When the wearer turns our wooden hand over, its front end droops and the forearm plate tries to lift off the arm. A guard on the little finger's side hooks over the forearm to prevent that. It has four equal ribs and two slats; you design the rib, 20,000 a year.

Origin: the plate's top face, at the middle of the rib's 9.9 × 4 mm mortise; x outward, z up. The plate is 4 mm thick and ends at x = 11.

The slats are 37 mm wide and 4 mm thick, with a mortise of 7.9 × 4 mm at mid-width for each rib. They lie on the side toward the arm. Their backs meet at x = 5.5, z = 49.5. From there one runs inward and up at 29 degrees to the level, and the other down, 3.5 degrees off upright and leaning inward. At worst one rib takes 5 N at the upper slat's far edge. No glue.

I make the rib a crescent, laser cut from 4 mm birch plywood, with two straight seats inside and a round back. It stands 76.5 mm above the plate.

The slats meet at an inner angle of 115.5 degrees. Pushed right into the corner they would collide, so each starts 2.6 mm from it. An 8 mm tab at the middle of each seat presses into the slat. Small ledges at the seats' far ends, 1 mm above and 4 mm below, keep the slats from shifting.

The corner is the weakest place, 5.5 mm deep. There 5 N at 40 mm gives 200 N mm, and over 4 × 5.5² / 6 = 20 mm³ that is 10 MPa.

The foot is 20 mm wide and has a 10 mm tab. The tab's slit is 6.5 mm deep, so it runs 2.5 mm up into the rib and the prongs can spring. The slats' tabs are slit as well. The rounded nose has a 3.2 mm hole.

The part in FreeCAD (millimetres):

```python
"""Guard rib, drawn flat: X runs outward and Y is the brief's z. The brief's origin lies at X 51, Y 21."""

import FreeCAD as App
import Part
from FreeCAD import Vector
from math import asin, atan2, cos, degrees, dist, radians, sin, tan

PLY = 4
PLAY = 0.1  # between a slat's edge and its ledge
LEAD_IN = 0.5  # chamfer on tabs
SLIT = 0.4  # splits a tab into two prongs, which spring into the mortise
DECK = 21
RIB_TAB, RIB_TAB_X, RIB_SLIT = 10, 51, 6.5
RIB_BACK = [(61.5, DECK), (71.5, 43, 52), (62, 76, 46), (41, 94, 44)]
RIB_NOSE, RIB_NOSE_R, RIB_HOLE = (26, 92), 5.5, 3.2
RIB_KNEE, SLAT_ANGLES = (56.5, 70.5), (151, 266.5)
SLAT_WIDE = 37
SLAT_SETBACK = 2.6
SLAT_TAB = 8


class Boss(tuple):
    """A circle (x, y, radius) that a contour runs round."""


def polar(r, angle, about=(0, 0)):
    return about[0] + r * cos(radians(angle)), about[1] + r * sin(radians(angle))


def bearing(a, b):
    return degrees(atan2(b[1] - a[1], b[0] - a[0]))


def contour(*nodes):
    """A face of lines and tangent arcs, counter-clockwise through corners (x, y), rounded convex corners (x, y, radius) and bosses."""
    rings = [n if isinstance(n, Boss) else Boss((n[0], n[1], 0)) for n in nodes]
    ways = [bearing(a, b) - degrees(asin((b[2] - a[2]) / dist(a[:2], b[:2]))) for a, b in zip(rings, rings[1:] + rings[:1])]
    bends = []
    for k, (node, ring) in enumerate(zip(nodes, rings)):
        turn = (ways[k] - ways[k - 1]) % 360
        if not isinstance(node, Boss) and len(node) == 3:
            r = node[2]
            start = polar(-r * tan(radians(turn / 2)), ways[k - 1], node)
            ring = Boss((*polar(r, ways[k - 1] + 90, start), r))
        bends.append([Vector(*polar(ring[2], ways[k - 1] - 90 + turn * part, ring), 0) for part in (0, 0.5, 1)])
    edges = []
    for bend, following in zip(bends, bends[1:] + bends[:1]):
        if bend[0].distanceToPoint(bend[2]) > 1e-6:
            edges.append(Part.Arc(*bend).toShape())
        edges.append(Part.LineSegment(bend[2], following[0]).toShape())
    return Part.Face(Part.Wire(edges))


def tab(body, length, root, way, slit):
    """The body with a chamfered tab that stands out from the point root, at the angle way; slit is the depth of its spring slit."""
    half = length / 2
    place = App.Placement(Vector(*root, 0), App.Rotation(Vector(0, 0, 1), way - 90)).toMatrix()
    outline = contour((-half, -LEAD_IN), (half, -LEAD_IN), (half, PLY - LEAD_IN), (half - LEAD_IN, PLY), (LEAD_IN - half, PLY), (-half, PLY - LEAD_IN))
    prongs = outline.extrude(Vector(0, 0, PLY)).transformed(place)
    gap = Part.makeBox(SLIT, slit, PLY, Vector(-SLIT / 2, PLY - slit, 0)).transformed(place)
    return body.fuse(prongs).removeSplitter().cut(gap)


def slat_seat(k, along, inward=0):
    """A point on the ribs' seat for the upper (0) or the lower (1) slat."""
    return polar(inward, SLAT_ANGLES[k] + (90, -90)[k], polar(along, SLAT_ANGLES[k], RIB_KNEE))


end = SLAT_SETBACK + SLAT_WIDE + PLAY
rib = contour(
    (41.5, DECK), *RIB_BACK, Boss((*RIB_NOSE, RIB_NOSE_R)),
    slat_seat(0, end, 1), slat_seat(0, end), RIB_KNEE, slat_seat(1, end), slat_seat(1, end, PLY),
).extrude(Vector(0, 0, PLY))
rib = tab(rib, RIB_TAB, (RIB_TAB_X, DECK), -90, RIB_SLIT)
for k, angle in enumerate(SLAT_ANGLES):
    rib = tab(rib, SLAT_TAB, slat_seat(k, SLAT_SETBACK + SLAT_WIDE / 2), angle + (90, -90)[k], PLY)
rib = rib.cut(Part.makeCylinder(RIB_HOLE / 2, PLY, Vector(*RIB_NOSE, 0)))

result = rib.removeSplitter()
Part.show(result)
```
